The last link between the relay's heat sensors and its snap switch: pushed at the bottom, it must press the switch's coil spring sideways at the top until the switch snaps.

Datum: the middle of its hinge, a 2.3 mm journal along y, from -4.1 to +4.1 mm. z is up.
- Coil spring: 3.2 mm outside. At z 16.8 its unpressed surface is at x 0.47. Push it toward -x; it snaps at about 2.9 N. They should touch from the start, or play would enter the trip point.
- Two uprights beside the spring stand 4.6 mm apart.
- A floor is passed between z 9 and 13.2, through an opening x -1 to 3.4, y ±2.3.
- A lug hangs from that floor down to z 4, at x -2.1 to 2.1, y -4 to -2.2.
- A compensating bimetal, 0.6 mm thick, is to be carried with its back on x 2.05 and its top at z 3. It is 4.5 mm wide down to z -2.3, where shoulders widen it to 7.5 mm. It hangs down and takes the sensors' push, 1.7 N, 28 mm below the hinge.

200,000 a year.

Two flanges, 7.8 mm over all, straddle the journal and keep the lever square. Their 2.4 mm holes are drilled in line after bending. The web between them lies at x 2.05, so the bimetal is welded flat on its inner face over 5 mm. Unplated stainless 304 suits that weld; a zinc coat would spoil it.

Above the flanges the web narrows to 4 mm for the lug, which it clears by 0.2 mm, and the floor opening, then to 3.4 mm to run between the uprights. At z 16.8 it bends over into a nose that ends at x -0.3. That is 0.77 mm past the spring's free surface, so it presses from the start and takes up the play.

The sheet is 0.8 mm thick. At the foot of the neck the stress is 2.9 × 13/0.43 = 88 MPa, and the neck gives by about 0.06 mm, which the relay's calibration takes in. The bends' inner radii equal the sheet's thickness, as a progressive die likes them.

The part in FreeCAD (millimetres):

```python
"""Release lever. About its pivot; the nose presses the toggle spring sideways"""

import math

import FreeCAD as App
import Part
from FreeCAD import Vector

SIDES = (-1, 1)
LEVER_Z = 32.5
JOURNAL_HOLE = 2.4
LEVER_T, LEVER_W, LEVER_WEB, NECK_W, EAR_R = 0.8, 7.8, 2.05, 4, 2.1
NOSE_W, NOSE_Z, NOSE_X = 3.4, 49.3, -0.3
COMPENSATOR_Z = (-28.7, 3)


def about(middle, size):
    return middle - size / 2, middle + size / 2


def pad(x, y, z):
    """A block over the spans x, y and z."""
    return Part.makeBox(x[1] - x[0], y[1] - y[0], z[1] - z[0], Vector(x[0], y[0], z[0]))


def bend(centre, start, end, width, t, radius):
    """A quarter bend in sheet about centre, from the direction start to the direction end."""
    axis = start.cross(end)
    base = centre - axis * (width / 2)
    middle = (start + end) * math.sqrt(0.5)
    inner, outer = radius, radius + t
    ring = Part.Wire([
        Part.Arc(base + start * outer, base + middle * outer, base + end * outer).toShape(),
        Part.LineSegment(base + end * outer, base + end * inner).toShape(),
        Part.Arc(base + end * inner, base + middle * inner, base + start * inner).toShape(),
        Part.LineSegment(base + start * inner, base + start * outer).toShape(),
    ])
    return Part.Face(ring).extrude(axis * width)


t, heel, top = LEVER_T, LEVER_WEB - LEVER_T, NOSE_Z - LEVER_Z
flat = LEVER_W / 2 - 2 * t
edge = [(flat, -EAR_R), (flat, COMPENSATOR_Z[1]), (NECK_W / 2, COMPENSATOR_Z[1] + 0.8), (NECK_W / 2, top - 4), (NOSE_W / 2, top - 3), (NOSE_W / 2, top - 1.5 * t)]
outline = [Vector(LEVER_WEB, y, z) for y, z in edge + [(-y, z) for y, z in reversed(edge)]]
web = Part.Face(Part.makePolygon(outline + outline[:1])).extrude(Vector(t, 0, 0))

ears = []
for side in SIDES:
    ears.append(bend(Vector(heel, side * flat, 0), Vector(1, 0, 0), Vector(0, side, 0), 2 * EAR_R, t, t))
    ears.append(pad((-EAR_R, heel), about(side * (LEVER_W - t) / 2, t), (-EAR_R, EAR_R)))
lever = web.multiFuse(ears).removeSplitter()

corners = [e for e in lever.Edges
           if abs(e.CenterOfMass.x + EAR_R) < 0.001 and abs(abs(e.CenterOfMass.z) - EAR_R) < 0.001]
lever = lever.makeFillet(1, corners)

nose = [
    bend(Vector(heel, 0, top - 1.5 * t), Vector(1, 0, 0), Vector(0, 0, 1), NOSE_W, t, t),
    pad((NOSE_X, heel), about(0, NOSE_W), about(top, t)),
]
lever = lever.multiFuse(nose).removeSplitter()

# The hole runs a little past both ears
journal = Part.makeCylinder(JOURNAL_HOLE / 2, LEVER_W + 2, Vector(0, -LEVER_W / 2 - 1, 0), Vector(0, 1, 0))
result = lever.cut(journal)
Part.show(result)
```
